Inside an actuator's tube of 40 mm bore, one part must hold the lead screw's bearing and line up the motor above it.

Heights are from the actuator's lower end.

- A travelling nut, 34 mm across, stops against the part's lower face at z 245.
- The 14 mm screw passes up into a ball bearing, 30 mm outside and 9 mm wide, with its lower face at z 264. The bearing pushes down with up to 1,200 N and must also be held from above.
- Above it turn a lock nut, 16 mm across flats, and a 20 mm coupling.
- The motor's mount rests at z 310 and has a 30.95 mm spigot, 3 mm long.
- A switch carrier needs a flat seat at x = 12.8, up to z 261.
- Switch leads, 1.2 mm thick, pass along the +x side.
- M3 screws hold it to the tube along ±y at z 251; their heads seat 19.2 mm from the axis.
- 24 a year.

Bearing and motor share one axis if their seats are bored together, so the block is one turned piece of 6061-T6, 65 mm tall. It is 39.55 mm across, to slide in the tube.

The load goes down into the floor under the bearing. That floor is 19 mm thick: 16 mm for the switch carrier's seat, and 3 mm left above it. The outer ring rests on about 254 mm², so 1,200 N presses with 5 MPa. A circlip groove holds the bearing from above.

Over the bearing the block becomes a cup of 31 mm bore. It clears the lock nut and coupling, and takes the motor mount's spigot with 0.05 mm of play.

I mill the carrier's seat, and a flat at x = 17.4 over the full height for the leads. The threads lie at right angles to both. Each M3 screw takes 600 N in shear, about 120 MPa.

The model, in build123d:

```python
"""Bearing block. Its cup reaches up round the coupling, and centres the motor on the lead screw."""

import math
from build123d import *

RIGHT, LEFT = -1, 1
SIDES = (RIGHT, LEFT)
BOTTOM = (Align.CENTER, Align.CENTER, Align.MIN)
ACT_D = 45
ACT_WALL = 2.5
SLIP = 0.45
ACT_BORE = ACT_D - 2 * ACT_WALL
SPIGOT_R = (ACT_BORE - SLIP) / 2
STROKE = 180
LOWER_CAP_H = 30
NUT_L = 35
BLOCK_Z, BLOCK_H, BLOCK_FLOOR = LOWER_CAP_H + STROKE + NUT_L, 65, 19
BLOCK_HOLE, BLOCK_CUP, THRUST_SEAT_L = 18, 31, 14
THRUST_BEARING, CIRCLIP_GROOVE = (10, 30, 9, 16.4), (31.4, 1.3)  # 6200 and DIN 472
THRUST_Z = BLOCK_Z + BLOCK_FLOOR
MOUNT_PILOT = 3
MOUNT_H = 12
BLOCK_TOP = BLOCK_Z + BLOCK_H
MOUNT_Z = BLOCK_TOP - MOUNT_PILOT
MOTOR_Z = MOUNT_Z + MOUNT_H
TOP_CAP_Z = 446
SWITCH_STEP_X = 12.8
SWITCH_STEP = 16
WIRE_FLAT_X = 17.4
TUBE_SCREW_Z = {"lower cap": 25, "block": BLOCK_Z + 6, "mount": (BLOCK_TOP + MOTOR_Z) / 2, "top cap": TOP_CAP_Z + 8}
TUBE_SCREW_HOLE, TUBE_SCREW_SEAT = 5.8, 19.2  # each head seats on its spigot and stands in the tube's wall as a dowel


def seat(at, up):
    """The place of a part whose own z points along up."""
    return Plane(at, z_dir=up).location


def outline(corners, plane=Plane.XY):
    """A face through corners (x, y) or (x, y, radius)."""
    face = Face(Wire.make_polygon([c[:2] for c in corners]))
    for c in corners:
        if len(c) == 3:
            face = face.fillet_2d(c[2], [face.vertices().sort_by_distance((*c[:2], 0))[0]])
    return plane * (face if face.normal_at().Z > 0 else -face)


def spin(profile, mode=Mode.ADD):
    """Revolves a profile of (radius, z) about z."""
    revolve(outline(profile, Plane.XZ), Axis.Z, mode=mode)


def disc(d, z0, z1, at=((0, 0),), mode=Mode.ADD):
    with Locations(*[(x, y, z0) for x, y in at]):
        Cylinder(d / 2, z1 - z0, align=BOTTOM, mode=mode)


def brick(x0, x1, y0, y1, z0, z1, mode=Mode.ADD):
    with Locations((x0, y0, z0)):
        Box(x1 - x0, y1 - y0, z1 - z0, align=Align.MIN, mode=mode)


def hole(at, along, d, depth, **more):
    return dict(at=tuple(at), along=tuple(along), d=d, depth=depth, **more)


def drill(holes):
    for h in holes:
        with Locations(seat(h["at"], h["along"])):
            Cylinder(h.get("ream", h["d"]) / 2, h["depth"], align=BOTTOM, mode=Mode.SUBTRACT)
            if "tap" in h:
                Cylinder(h["tap"] / 2, h["tap_depth"], align=BOTTOM, mode=Mode.SUBTRACT)
            if "point" in h:
                with Locations((0, 0, h["depth"])):
                    Cone(h["d"] / 2, 0, h["d"] / 2 / math.tan(math.radians(h["point"] / 2)), align=BOTTOM, mode=Mode.SUBTRACT)
            if "countersink" in h:
                Cone(h["countersink"] / 2, 0, h["countersink"] / 2, align=BOTTOM, mode=Mode.SUBTRACT)


SEAT_FIT = 0.01


def steps(rounds, lead_in=0.5):
    """A shaft's profile from its end inward, through (diameter, from, to), each with a lead-in."""
    profile = []
    for d, a, b in rounds:
        shoulder = not profile or d / 2 - profile[-1][0] > 2 * lead_in
        profile += [(d / 2 - lead_in, a)] * shoulder + [(d / 2, a + math.copysign(lead_in, b - a)), (d / 2, b)]
    return profile


def head_holes(z, depth):
    return [hole((0, s * ACT_D / 2, z), (0, -s, 0), TUBE_SCREW_HOLE, depth) for s in SIDES]


def screw_seats(z):
    """Two opposite threads, then their spot faces."""
    return [hole((0, s * TUBE_SCREW_SEAT, z), (0, -s, 0), 2.5, 6.6, tap=3, tap_depth=5.8) for s in SIDES] + head_holes(z, ACT_D / 2 - TUBE_SCREW_SEAT)


THRUST_SEAT_R, CIRCLIP_Z, CUP_R, CUP_Z = (THRUST_BEARING[1] - SEAT_FIT) / 2, THRUST_Z + THRUST_BEARING[2], BLOCK_CUP / 2, THRUST_Z + THRUST_SEAT_L
BLOCK_OUTSIDE = steps([(2 * SPIGOT_R, BLOCK_TOP, BLOCK_Z + 0.5)]) + [(SPIGOT_R - 0.5, BLOCK_Z)]
BLOCK_BORE = [(CUP_R + 0.5, BLOCK_TOP), (CUP_R, BLOCK_TOP - 0.5), (CUP_R, CUP_Z + 1), (THRUST_SEAT_R, CUP_Z), (THRUST_SEAT_R, THRUST_Z), (12, THRUST_Z), (12, THRUST_Z - 1),
              (BLOCK_HOLE / 2, THRUST_Z - 1), (BLOCK_HOLE / 2, BLOCK_Z)]
BLOCK_HOLES = screw_seats(TUBE_SCREW_Z["block"])

with BuildPart() as block:
    spin(BLOCK_OUTSIDE + BLOCK_BORE[::-1])
    disc(CIRCLIP_GROOVE[0], CIRCLIP_Z, CIRCLIP_Z + CIRCLIP_GROOVE[1], mode=Mode.SUBTRACT)
    brick(SWITCH_STEP_X, ACT_D, -ACT_D, ACT_D, BLOCK_Z, BLOCK_Z + SWITCH_STEP, Mode.SUBTRACT)  # seat of the switch rail
    brick(WIRE_FLAT_X, ACT_D, -ACT_D, ACT_D, BLOCK_Z, BLOCK_TOP, Mode.SUBTRACT)  # way for the switches' leads
    drill(BLOCK_HOLES)

result = block.part
```
